This propeller works under a fixed bar. It drives one rear rotor of a load-carrying drone and turns anticlockwise seen from above.

Heights are from the motor's flat seat, 13 mm across.

- Shaft: 5 mm, rising 21 mm above the seat. A bearing sleeve with a 12 mm flange and an M5 nut sit on top of the hub and together take 12.8 mm of it.
- Motor bell: 36 mm across, its rim 2 mm below the seat.
- Bar: from the shaft to the body, underside at 10 mm. Blades may rise 2 mm in flight and must still clear it by 2 mm.
- Room to the sides: radius 108 mm. The next rotor's axis is 244 mm away, and tips should clear each other by 40 mm.
- 25 N of thrust at 18,000 rpm, with 0.38 N m available.
- Outdoor use, with dust and light rain.
- Yearly need: 2,000, ready to fit as formed.

The bar and the shaft limit the height. Sleeve and nut leave 8.2 mm of shaft for the hub, so it is 7 mm high. The blades' upper sides stay near 5 mm, which leaves about 5 mm under the bar at rest and 3 mm in flight. Their trailing edges dip up to 2.3 mm below the seat, but outside the motor's bell; over the bell they clear its rim by about 1.8 mm.

To stay that low, the blade's angle is 7° at the root and nowhere above 14°, though a full 102 mm pitch would stand much steeper near the hub. A broad chord, up to 25 mm, makes up for part of the lost lift. The diameter is 203 mm, and the tips are pointed and lead.

The root is 13.7 mm wide and 4.2 mm thick, and lies low on the hub in line with the blade's pull, so the pull adds little bending. Stress there is estimated at 50 MPa at 18,000 rpm, still to be tested.

It is moulded in PA6-GF30. Three pockets under the hub keep its walls even, and the bore tapers slightly for draft.

The part in build123d (millimetres):

```python
"""Rear anticlockwise propeller."""

import math
from functools import cache
from build123d import *

FRONT, REAR = ENDS = (-1, 1)
ON_FLOOR = (Align.CENTER, Align.CENTER, Align.MIN)
DRAFT = 1
BLADES, PROP_PITCH, HUB_D, HUB_BORE, HUB_CROWN, BORE_DRAFT, ROOT_R = 3, 102, 16, 5.05, 0.15, 0.55, 0.8
HUB_H = {FRONT: 9, REAR: 7}
HUB_POCKET_AT, HUB_POCKET_W, HUB_POCKET_ARC, HUB_ROOF = 4.8, 2, 64, 2.5  # between the blades' roots
BLADE_TAIL, BLADE_CAMBER, BLADE_DROOP = 0.5, 0.04, 2
BLADE_ROWS = {  # radius, leading edge, trailing edge, thickness, height of the nose, steepest angle
    FRONT: [(4, 5, -5, 4.4, 5.7, 14), (9, 5.5, -5.8, 4.1, 6.1, 16), (14, 6.7, -7.2, 3.6, 6.9, 19), (20, 8, -9, 3, 7.7, 21), (27, 9.1, -10.3, 2.5, 8, 23), (35, 10.1, -10.6, 2.2, 8, 23),
            (43, 10.6, -10.4, 2, 8, 23), (51, 10.5, -9.9, 1.9, 8, 23), (59, 10.2, -9.1, 1.7, 7.7, 23), (67, 9.6, -8.3, 1.6, 7.2, 23), (75, 8.6, -7.7, 1.4, 6.7, 23), (82, 7.2, -7.5, 1.4, 6.4, 23),
            (88, 5.5, -7.5, 1.3, 6.2, 23), (94, 3.2, -7.8, 1.2, 5.9, 23), (98, 1, -8, 1.1, 5.7, 23), (100.2, -0.8, -7.3, 1, 5.5, 23), (101.4, -2.8, -5.8, 1, 5.2, 23)],
    REAR: [(4, 5.5, -5.5, 4.2, 3.2, 7), (9, 6.7, -7, 4.2, 3.4, 7),  # a wide, low root, in line with the pull of the blade
           (14, 8.2, -8.8, 3.5, 3.6, 10), (20, 10.1, -11.3, 3, 3.9, 11), (27, 11.2, -12.8, 2.5, 4.1, 12), (35, 11.5, -13.8, 2.2, 4.4, 13),
           (43, 11.1, -14.2, 2, 4.7, 14), (51, 10.3, -14.1, 1.9, 4.9, 14), (59, 9.4, -13.2, 1.7, 5.1, 14), (67, 8.5, -11.8, 1.6, 5.3, 14), (75, 7.8, -9.7, 1.4, 5.4, 14), (82, 7.5, -7.3, 1.4, 5.4, 14),
           (88, 7.4, -4.9, 1.3, 5.4, 14), (94, 7.4, -1.9, 1.2, 5.4, 14), (98, 7.4, 0.6, 1.1, 5.4, 14), (100.2, 7.2, 2.5, 1, 5.3, 14), (101.3, 6.4, 4, 1, 5.2, 14)]}


def blade_line(row, hand, u):
    """A point of a blade's camber line, at u from the leading (0) to the trailing edge (1)."""
    radius, leading, trailing, _, nose, steepest = row
    chord = leading - trailing
    rise = chord * min(PROP_PITCH / (2 * math.pi * radius), math.tan(math.radians(steepest)))
    height = nose - rise * u + BLADE_CAMBER * chord * 4 * u * (1 - u)
    return Vector(radius, hand * (leading - chord * u), height - BLADE_DROOP * (radius / BLADE_ROWS[FRONT][-1][0]) ** 2)


def blade_section(row, hand):
    """An aerofoil from its tail's land, round its nose and back; thickest at a third of the chord."""
    tail = max(BLADE_TAIL, 0.3 * row[3])
    stations = [k / 8 for k in range(-8, 9)]
    points = [blade_line(row, hand, t * t) + Vector(0, 0, 1.3 * (row[3] - tail) * t * (1 - t * t) + tail / 2 * math.tanh(8 * t)) for t in stations]
    return Face(Wire([Edge.make_spline(points, parameters=stations), Edge.make_line(points[-1], points[0])]))


@cache
def propeller(end, hand):
    """hand: 1 turns anticlockwise seen from above, -1 clockwise."""
    rim, between, height = HUB_D / 2 - HUB_CROWN, 180 / BLADES, HUB_H[end]
    with BuildPart() as blade:
        loft([blade_section(row, hand) for row in BLADE_ROWS[end]])
    with BuildPart() as prop:
        with BuildSketch(Plane.XZ.rotated((0, 0, between))):
            with BuildLine():
                ThreePointArc((rim, 0), (HUB_D / 2, height / 2), (rim, height))  # crowned, for draft both ways
                Polyline((rim, height), (0, height), (0, 0), (rim, 0))
            make_face()
        revolve(axis=Axis.Z)
        with PolarLocations(0, BLADES):
            add(blade.part)
        fillet([e for e in prop.edges().filter_by(GeomType.BSPLINE) if all(math.hypot((e @ t).X, (e @ t).Y) < HUB_D / 2 + 0.1 for t in (0, 0.5, 1))], ROOT_R)
        with BuildSketch():  # cored from below
            for k in range(BLADES):
                with BuildLine(mode=Mode.PRIVATE):
                    arc = CenterArc((0, 0), HUB_POCKET_AT, (2 * k + 1) * between - HUB_POCKET_ARC / 2, HUB_POCKET_ARC)
                SlotArc(arc, HUB_POCKET_W)
        extrude(amount=height - HUB_ROOF, taper=DRAFT, mode=Mode.SUBTRACT)
        Cone(HUB_BORE / 2 + height * math.tan(math.radians(BORE_DRAFT)), HUB_BORE / 2, height, align=ON_FLOOR, mode=Mode.SUBTRACT)
    return prop.part


result = propeller(REAR, 1)
```
